Floor of the cooling-air duct in a truck's nose. It keeps warm air from the bay below out of the fans' intake.

- Datum: truck's centreline; inner face of the nose sill, measured rearward; top of the two frame flanges, which carry the part.
- Right sill wall: 1,139 out at the sill face, 1,400 out at 428 behind, with a corner rounded to 80 inside. Left duct wall: outer face 526 out.
- Cooler's underside: 70 up. Its feet, 110 wide at ±435, reach down to 40 up.
- A sponge strip 20 thick runs round cooler and feet, centred 425 behind; squeeze it to 14.
- Front cooler mounts: 100 across, at ±435, 250 behind.
- A scanner guard 344 wide stands on the centreline and reaches 102 behind the sill face; its rear corners are rounded to 37.
- Fan suction only; dust and wash water.
- 60 a year.

The part carries only air pressure, so 6 mm S235 is ample and welds easily to frame and sills. It is laser cut and bent once. A die 50 wide, usual for 6 mm plate, needs an edge about 35 high; at the feet the edge is only 26 high, so the notches there are cut out after the bend.

The floor runs 428 back from the sill. Its rear edge turns up to 56, which is 70 less the 14 of squeezed strip, so the fold itself is the sealing edge and no separate angle is needed. At the feet the cooler comes 30 lower, so the edge drops to 26 there and keeps the same squeeze. On the left, a notch cut right out to 526 would be plainer, but nothing would then squeeze the strip on the outer side of that foot, and warm air could pass there over a height of 30. So that notch ends at 504, which is the foot's 490 plus 14, and leaves the last 22 of the edge standing at 56.

The right side tapers with the sill wall, and its front corner is snipped to pass the sill's bend. On the left it reaches the outer face of the duct wall.

Two holes of 120 give the rubber mounts 10 all round, enough for them to move. A notch 348 wide and 104 deep passes the scanner guard with 2 on each side.

The part in build123d (millimetres):

```python
"""Duct floor. It shuts the air duct off from the bay below; its rear edge stands up under the cooler's seal.

Drawn where it lies in the truck: x runs right from the centreline, y forward, z up. The sill's inner face
is at y = 9580, the top of the frame flanges at z = 1170.
"""

import math
from build123d import *

MOUNT_T = 40
FLANGE_PLATE_T = 20
BAY_RAIL_TOP = 1150
BODY_HALF = 1700
BAY_Y = 7030
CHAMFER_Y = 8700
FACE_Y = 9600
FACE_HALF = 1150
SILL_T = 20
HOOD_T = 6
HOOD_LEFT = -520
COOLER_Z = (30, 810)
DUCT_WALL_Y = 9158
SEAL_GAP = 14
SCANNER_Y = FACE_Y - 110
GUARD_HALF = 160
GUARD_T = 12
Z = Vector(0, 0, 1)
CUT = Mode.SUBTRACT


def side(x):
    """Sketch plane of (y, z); it faces right."""
    return Plane.YZ.offset(x)


def level(z):
    """Sketch plane of (x, y); it faces up."""
    return Plane.XY.offset(z)


def outline(plane, *corners):
    """A closed sketch through corners (u, v), or (u, v, radius) where they are rounded."""
    runs = []
    for before, corner, after in zip(corners[-1:] + corners[:-1], corners, corners[1:] + corners[:1]):
        tip = Vector(*corner[:2])
        if len(corner) == 2:
            runs.append([tip])
            continue
        a, b = ((Vector(*c[:2]) - tip).normalized() for c in (before, after))
        half, r = math.radians(a.get_angle(b)) / 2, corner[2]
        runs.append([tip + a * (r / math.tan(half)), tip + (a + b).normalized() * (r / math.sin(half) - r), tip + b * (r / math.tan(half))])
    with BuildSketch(plane) as sketch:
        with BuildLine():
            for run, following in zip(runs, runs[1:] + runs[:1]):
                if len(run) == 3:
                    ThreePointArc(*run)
                if (following[0] - run[-1]).length > 1e-5:
                    Line(run[-1], following[0])
        make_face()
    return sketch.sketch


def pane(plane, u0, u1, v0, v1, r=0):
    return outline(plane, *((u, v, r) if r else (u, v) for u, v in ((u0, v0), (u1, v0), (u1, v1), (u0, v1))))


def grid(us, vs):
    return [(u, v) for u in us for v in vs]


def block(x0, x1, y0, y1, z0, z1, r=0, mode=Mode.ADD):
    extrude(pane(level(z0), x0, x1, y0, y1, r), z1 - z0, mode=mode)


def drill(places, d, depth=70):
    with Locations(*places):
        Hole(d / 2, depth)


def inset(path, t):
    """The corners of an open path, moved t to its left."""
    ways = [(Vector(*b[:2]) - Vector(*a[:2])).normalized() for a, b in zip(path, path[1:])]
    lefts = [Z.cross(w) for w in ways]
    moves = [lefts[0], *((a + b) / (1 + a.dot(b)) for a, b in zip(lefts, lefts[1:])), lefts[-1]]
    return [(c[0] + m.X * t, c[1] + m.Y * t) for c, m in zip(path, moves)]


def fold(plane, t, r, path, span=None):
    """Bent plate, t thick, on the left of a path of corners (u, v); r is the inside radius of its bends.
    It reaches over span along the plane's normal, or as each corner (u, v, from, to) says."""
    spans = [c[2:] or span for c in path]
    points, axis = [plane.from_local_coords(c[:2]) for c in path], plane.z_dir
    ways = [(b - a).normalized() for a, b in zip(points, points[1:])]
    turns = [0, *(a.get_signed_angle(b, axis) for a, b in zip(ways, ways[1:])), 0]
    radii = [r + t if angle > 0 else r for angle in turns]
    backs = [radius * math.tan(math.radians(abs(angle)) / 2) for radius, angle in zip(radii, turns)]
    for k, way in enumerate(ways):
        left, start, end = axis.cross(way), points[k] + way * backs[k], points[k + 1] - way * backs[k + 1]
        run, angle = (end - start).length, turns[k + 1]
        extrude(outline(Plane(start, axis, left), (spans[k][0], 0), (spans[k][1], 0), (spans[k + 1][1], run), (spans[k + 1][0], run)), t)
        if angle:
            centre = end + left * math.copysign(radii[k + 1], angle)
            revolve(pane(Plane(end, axis, way), *spans[k + 1], -t, 0), Axis(centre, axis * math.copysign(1, angle)), abs(angle))


def spots(places, points, z=0):
    return [place * Pos(u, v, z) for place in places for u, v in points]


def on_line(a, b, u):
    return a[1] + (b[1] - a[1]) * (u - a[0]) / (b[0] - a[0])


SIDES = (1, -1)  # right, then left
FOOT_X = 435  # feet of engine and coolers
TRANSMISSION_FEET, ENGINE_FEET, COOLER_FEET = (grid((-x, x), ys) for x, ys in ((FOOT_X - 20, (250, 1000)), (FOOT_X, (330, 1350)), (FOOT_X, (-130, 130))))
COOLER = Pos(0, 9200, BAY_RAIL_TOP + FLANGE_PLATE_T + MOUNT_T)
MOUNTS = spots([COOLER], COOLER_FEET, -MOUNT_T)
FRAME_END = FACE_Y - SILL_T
SILL_LINE = [(BODY_HALF, BAY_Y), (BODY_HALF, CHAMFER_Y), (FACE_HALF, FACE_Y), (0, FACE_Y)]


def sill_x(y):
    """The inner face of the right sill where it runs in to the nose."""
    return on_line(*(corner[::-1] for corner in inset(SILL_LINE, SILL_T)[1:3]), y)


DUCT_FLOOR_Z, DUCT_SPLIT_Z = BAY_RAIL_TOP + FLANGE_PLATE_T, COOLER.position.Z + COOLER_Z[0] - SEAL_GAP
COOLER_FOOT_X = [(s * FOOT_X - 55, s * FOOT_X + 55) for s in SIDES[::-1]]

back, r, left = DUCT_WALL_Y - HOOD_T, 12, HOOD_LEFT - HOOD_T
right, guard, ((a, b), (c, d)) = sill_x(DUCT_WALL_Y + r), GUARD_HALF + GUARD_T + 2, COOLER_FOOT_X
with BuildPart() as floor:
    fold(side(0), HOOD_T, r, [(back, DUCT_SPLIT_Z, left, right), (back, DUCT_FLOOR_Z, left, right), (FRAME_END, DUCT_FLOOR_Z, left, sill_x(FRAME_END))])
    for edges in ((a - SEAL_GAP, b + SEAL_GAP), (c - SEAL_GAP, d + SEAL_GAP)):  # the cooler's feet pass here
        block(*edges, back, DUCT_WALL_Y, DUCT_SPLIT_Z - COOLER_Z[0], DUCT_SPLIT_Z, mode=CUT)
    block(-guard, guard, SCANNER_Y - GUARD_T - 2, FACE_Y + 50, DUCT_FLOOR_Z, DUCT_SPLIT_Z, 38, CUT)
    extrude(outline(level(DUCT_FLOOR_Z), (sill_x(FRAME_END) - 50, FRAME_END), (sill_x(FRAME_END - 45), FRAME_END - 45), (FACE_HALF + 50, FRAME_END)), HOOD_T, mode=CUT)
    drill(MOUNTS[1::2], 120, 20)

result = floor.part
```
